The front half of a control pod sits on a carrier's 25 mm handlebar, over a 25 mm post that meets the bar from below. It holds start and stop buttons for 22 mm holes, with 39 mm heads and contacts 43 mm deep behind the panel, three 5 mm lamps, and a 60 x 18 x 6 mm radio that must see forward through it. From the point where the axes of bar and post cross, foam grips begin 68 mm to either side, and 3.5 mm screws arrive from the rear half 57 mm to each side and 24 mm down, and 30 mm to each side and 54 mm down. A 6 mm cord enters from below, 21 mm forward, in a bushing for an 11.1 x 10 mm hole and a 2.4 mm wall. It gets rain and hard slaps; 100 a year.

The radio rules out metal, and a hundred a year suits printing in PA12, which also gives the hollow, the bosses and the slanted panel in one piece. The walls are 3 mm.

The panel is 80 mm long and slopes down forward at 29 degrees, so it faces a person standing in front. Its buttons are 66 mm apart, which leaves 27 mm between their heads, with the lamps in a row below. The shell is 130 mm wide, clear of the grips, and narrows to 60 mm at the foot round the post.

A slap on a button goes into the bar through the end walls, which are cut to the bar's own 25 mm and grip it. Between them a thick arch, 117 mm long and bored 25.6 mm, stands 0.3 mm off the bar and lands on it if a hard slap bends the shell that far. The shell stops 0.3 mm short of the bar's middle plane, so the seam has room for sealant. Four 9 mm bosses have 2.8 mm pilot holes, and the floor is thinned to 2.4 mm at the cord's bushing.

The model, in CadQuery:

```python
"""Pod shell."""

import math
import cadquery as cq

SIDES = (-1, 1)  # right, left
X, Y, Z = cq.Vector(1, 0, 0), cq.Vector(0, 1, 0), cq.Vector(0, 0, 1)
BUTTON_HOLE = 22.3
TUBE_D = 25
POD_W, POD_WALL, POD_SLOPE, POD_TOP, POD_PANEL, POD_LIP, POD_BACK, POD_BOTTOM = 130, 3, 29, 19, 80, 34, -17, -66
POD_KNEE, POD_FOOT_W, POD_FOOT_X = -43, 60, 32  # it narrows toward the post
POD_BUTTON_AT, POD_BUTTON_Y, POD_LAMP_AT, POD_LAMP_STEP = 43, 33, 70, 14
POD_SCREWS, POD_CABLE_AT, POD_PLAY = [(e * y, z) for e in SIDES for y, z in ((57, -24), (30, -54))], (21, 0), 0.6
BUSH_HOLE, BUSH_FLATS, BUSH_PANEL = 11.1, 10, 2.4
POD_ARCH = 117  # the wall is thickened to an arch over the top bar


def polar(r, degrees):
    return r * math.cos(math.radians(degrees)), r * math.sin(math.radians(degrees))


def block(x0, x1, y0, y1, z0, z1):
    size = abs(x1 - x0), abs(y1 - y0), abs(z1 - z0)
    return cq.Workplane("XY").box(*size, centered=False).translate((min(x0, x1), min(y0, y1), min(z0, z1)))


def rod(d, start, way, length):
    return cq.Workplane(cq.Plane(origin=start, normal=way)).circle(d / 2).extrude(length)


POD_ALONG = cq.Vector(polar(1, -POD_SLOPE)[0], 0, polar(1, -POD_SLOPE)[1])
POD_OUT = POD_ALONG.cross(Y)


def on_panel(along, y=0, out=0):
    return cq.Vector(0, y, POD_TOP) + POD_ALONG * along + POD_OUT * out


def pod_body(inset):
    corners = [cq.Vector(POD_BACK, 0, POD_TOP), on_panel(0), on_panel(POD_PANEL), on_panel(POD_PANEL, 0, -POD_LIP), cq.Vector(POD_FOOT_X, 0, POD_BOTTOM), cq.Vector(POD_BACK, 0, POD_BOTTOM)]
    side = [(POD_FOOT_W / 2, POD_BOTTOM), (POD_W / 2, POD_KNEE), (POD_W / 2, 2 * POD_TOP)]
    profile = cq.Workplane("XZ").polyline([(c.x, c.z) for c in corners[::-1]]).close()
    front = cq.Workplane("YZ").polyline(side + [(-y, z) for y, z in side[::-1]]).close()
    if inset:
        profile = profile.offset2D(-inset, "intersection")
        front = front.offset2D(-inset, "intersection")
    body = profile.extrude(POD_W, both=True).intersect(front.extrude(POD_W, both=True))
    if not inset:
        body = body.edges().fillet(2.5)
    return body


def pod_half(way):
    """The half in front of the bar and the post (1) or behind them (-1); the two halves clamp both tubes."""
    half = pod_body(0).cut(pod_body(POD_WALL))
    for y, z in POD_SCREWS:
        half = half.union(rod(9, (POD_BACK + 1, y, z), X, 16 - POD_BACK))
        half = half.union(block(POD_BACK + 1, 17, y, math.copysign(POD_W / 2 - 1, y), z - 1.5, z + 1.5))
    half = half.union(block(POD_BACK + 1, TUBE_D / 2 + POD_WALL, -POD_ARCH / 2, POD_ARCH / 2, 0, POD_TOP - 1))
    half = half.cut(rod(TUBE_D + POD_PLAY, (0, -POD_ARCH / 2, 0), Y, POD_ARCH))
    if way < 0:  # a rib takes each screw's pull to the top bar
        for y, z in POD_SCREWS:
            half = half.union(block(POD_BACK + 1, 0, y - POD_WALL / 2, y + POD_WALL / 2, z, POD_TOP - 1))
    return (
        half.intersect(pod_body(0))
        .cut(rod(TUBE_D, (0, -POD_W, 0), Y, 2 * POD_W))
        .cut(rod(TUBE_D, (0, 0, 0), -Z, POD_W))
        .cut(block(way * POD_PLAY / 2, -way * POD_W, -POD_W, POD_W, -POD_W, POD_W))
    )


pod = pod_half(1)
for e in SIDES:
    pod = pod.cut(rod(BUTTON_HOLE, on_panel(POD_BUTTON_AT, e * POD_BUTTON_Y, 1), -POD_OUT, POD_WALL + 2))
for k in (-1, 0, 1):
    pod = pod.cut(rod(5.1, on_panel(POD_LAMP_AT, k * POD_LAMP_STEP, 1), -POD_OUT, POD_WALL + 2))
for y, z in POD_SCREWS:
    pod = pod.cut(rod(2.8, (0, y, z), X, 14))

bush = (
    cq.Workplane("XY", origin=(*POD_CABLE_AT, POD_BOTTOM))
    .rect(BUSH_FLATS, BUSH_HOLE)
    .extrude(POD_WALL)
    .intersect(rod(BUSH_HOLE, (*POD_CABLE_AT, POD_BOTTOM), Z, POD_WALL))
)
pod = pod.cut(bush).cut(rod(BUSH_HOLE + 2, (*POD_CABLE_AT, POD_BOTTOM + BUSH_PANEL), Z, POD_WALL))

result = pod
```
